- Floor of the control box of a desktop wafer flipper; 60 a year, indoors.
- Datum: centre line, box front at y = 0, plate underside at z = 0; millimetres.
- Side walls: inner faces at x = ±65, M4 screws at y = 40, 110, 170, z = 6.
- Front sheet: inner face at y = 1.5, M4 at x = ±55.5, z = 6.
- Upright: 12 thick, rear face at y = 220, foot at z = 12. On y = 214 it has M4 threads at x = 0, ±28 and two 4 mm dowels at x = ±44, standing out 9. Dowel spacing varies by ±0.04 on each piece.
- The upright carries a 2.2 kg head, centred about 60 ahead of it.
- Circuit board, 100 by 130, underside at z = 17, on 12 mm M3 spacers at x = ±42, y = 66 and 161.
- Two rubber feet, M5, at x = -54, y = 20 and 200.
- Earth tab, M4, at (30, 16).

The plate ties walls, front and upright together, so it needs thick edges for threads but not a thick middle. I mill it from 6061, 12 thick. A pocket 96 by 170 leaves a 5 mm floor, which saves 0.31 kg and puts the board's spacers at the right height. The rims beside it are 17 wide, enough for M4 threads 9 deep from the side.

The head pulls the upright forward with about 22 N × 60 mm = 1.3 N m. Three M4 screws from below, with sunk heads, hold the foot down, and the walls help.

Two round dowel holes would leave nothing for the spacing error of both pieces. The right hole is reamed to 4 and places the upright. The left one is a slot, 6 by 4.05, that points at it: 1 mm of room each way along the line, and only about 0.05 across, so the upright still stands square. Hole and slot are cut in one set-up.

CAD program (FreeCAD, mm):

```python
"""Base plate. The upright's right dowel places it, in a reamed hole; the left one only squares it, in a slot that points at that hole."""

import FreeCAD as App
import Part
from FreeCAD import Vector

PITCH = {2: 0.4, 2.5: 0.45, 3: 0.5, 4: 0.7, 5: 0.8, 6: 1}
CLEAR = {2: 2.4, 2.5: 2.9, 3: 3.4, 4: 4.5, 5: 5.5}
COUNTERBORE = {3: (6, 3), 4: (8, 4.5), 5: (10, 5.5)}
SLOT_LEAD_IN = 0.3                      # of two dowels, one goes into a reamed hole and the other into a slot that points at it
BOX_W = 150
SHEET = 1.5
WALL_T = 10
INNER_W = BOX_W - 2 * WALL_T
UPRIGHT_Y, UPRIGHT_T = 208, 12                                  # place and thickness
BACK_Y, UPRIGHT_MID = UPRIGHT_Y + UPRIGHT_T, UPRIGHT_Y + UPRIGHT_T / 2
BASE_T, BASE_FLOOR, BASE_POCKET = 12, 5, (96, 30, 200)          # pocket: width, from, to
FACE_SCREWS = (-55.5, 55.5)
WALL_BASE_SCREWS = (40, 110, 170)
UPRIGHT_SCREWS, UPRIGHT_DOWELS = (-28, 0, 28), (-44, 44)
UPRIGHT_SLOT = (6, 4.05)                                        # in the base, for the left ISO 2338 dowel: length, width
FEET = [(-54, 20), (-54, 200)]
EARTH = (30, 16)
BOARD_Y = 118
BOARD_HOLES = [(x, y) for x in (-42, 42) for y in (-52, 43)]
FLIP = App.Rotation(Vector(1, 0, 0), 180)
HOLE_TABLE = []     # each hole that has been cut, for the drilling programs


def on(points, z=0):
    return [App.Placement(Vector(x, y, z), App.Rotation()) for x, y in points]


def under(points, z=0):
    return [App.Placement(Vector(x, y, z), FLIP) for x, y in points]


def edge(point, outward):
    return App.Placement(Vector(*point), App.Rotation(Vector(0, 0, 1), Vector(*outward)))


def shifted(points, dx=0, dy=0):
    return [(x + dx, y + dy) for x, y in points]


def hole(part, places, outline, **row):
    """Cuts a turned outline (radius, depth) at each place, whose z points out of the metal."""
    corners = [Vector(0, 0, 0), *(Vector(r, 0, -depth) for r, depth in outline), Vector(0, 0, 0)]
    cutter = Part.Face(Part.makePolygon(corners)).revolve(Vector(0, 0, 0), Vector(0, 0, 1), 360)
    HOLE_TABLE.extend(dict(row, place=place) for place in places)
    return part.cut([cutter.transformed(place.toMatrix()) for place in places])


def drill_end(d, depth, through):
    return [(d / 2, depth), (0, depth + (0 if through else 0.3 * d))]


def counterbored(part, places, size, depth, sink=None):
    wide, deep, d = COUNTERBORE[size][0], sink or COUNTERBORE[size][1], CLEAR[size]
    return hole(part, places, [(wide / 2, 0), (wide / 2, deep), (d / 2, deep), *drill_end(d, depth, True)],
                kind="drill", d=d, depth=depth, through=True, counterbore=(wide, deep))


def tapped(part, places, size, depth, through=False):
    core = size - PITCH[size]
    end = drill_end(size, depth, True) if through else [(size / 2, depth), (core / 2, depth), *drill_end(core, depth + 2 * PITCH[size], False)]
    return hole(part, places, [(size / 2, 0), *end], kind="tap", d=size, depth=depth, through=through)


def reamed(part, places, d, depth, through=False):
    core = round(d) - 0.2
    end = drill_end(d, depth, True) if through else [(d / 2, depth), (core / 2, depth), *drill_end(core, depth + 1, False)]
    return hole(part, places, [(d / 2 + 0.3, 0), (d / 2, 0.3), *end], kind="ream", d=d, depth=depth, through=through)


def dowel_slot(part, place, size, depth):
    """Cuts a slot along the place's x, down from the part's top face, and chamfers its mouth."""
    length, width = size
    r, x = width / 2, (length - width) / 2
    outline = Part.Wire([
        Part.LineSegment(Vector(-x, -r, 0), Vector(x, -r, 0)).toShape(),
        Part.Arc(Vector(x, -r, 0), Vector(x + r, 0, 0), Vector(x, r, 0)).toShape(),
        Part.LineSegment(Vector(x, r, 0), Vector(-x, r, 0)).toShape(),
        Part.Arc(Vector(-x, r, 0), Vector(-x - r, 0, 0), Vector(-x, -r, 0)).toShape(),
    ])
    slot = Part.Face(outline).extrude(Vector(0, 0, -depth))
    part = part.cut(slot.transformed(place.toMatrix()))
    mouth = [e for e in part.Edges if (e.CenterOfMass - place.Base).Length < length / 2]
    return part.makeChamfer(SLOT_LEAD_IN, mouth)


width, start, end = BASE_POCKET
left_dowel, right_dowel = ((x, UPRIGHT_MID) for x in UPRIGHT_DOWELS)

plate = Part.makeBox(INNER_W, BACK_Y - SHEET, BASE_T, Vector(-INNER_W / 2, SHEET, 0))
pocket = Part.makeBox(width, end - start, BASE_T, Vector(-width / 2, start, BASE_FLOOR))
pocket = pocket.makeFillet(9, [e for e in pocket.Edges if e.BoundBox.ZLength > 1])
plate = plate.cut(pocket)
plate = dowel_slot(plate, on([left_dowel], BASE_T)[0], UPRIGHT_SLOT, BASE_T)
plate = tapped(plate, on(shifted(BOARD_HOLES, dy=BOARD_Y), BASE_FLOOR), 3, BASE_FLOOR, True)
plate = tapped(plate, on(FEET, BASE_T), 5, BASE_T, True)
plate = tapped(plate, on([EARTH], BASE_T), 4, 8)
plate = counterbored(plate, under([(x, UPRIGHT_MID) for x in UPRIGHT_SCREWS]), 4, BASE_T)
plate = reamed(plate, on([right_dowel], BASE_T), 4, BASE_T, True)
plate = tapped(plate, [edge((x, SHEET, BASE_T / 2), (0, -1, 0)) for x in FACE_SCREWS], 4, 9.5)
plate = tapped(plate, [edge((s * INNER_W / 2, y, BASE_T / 2), (s, 0, 0)) for s in (-1, 1) for y in WALL_BASE_SCREWS], 4, 9)

result = plate
Part.show(result)
```
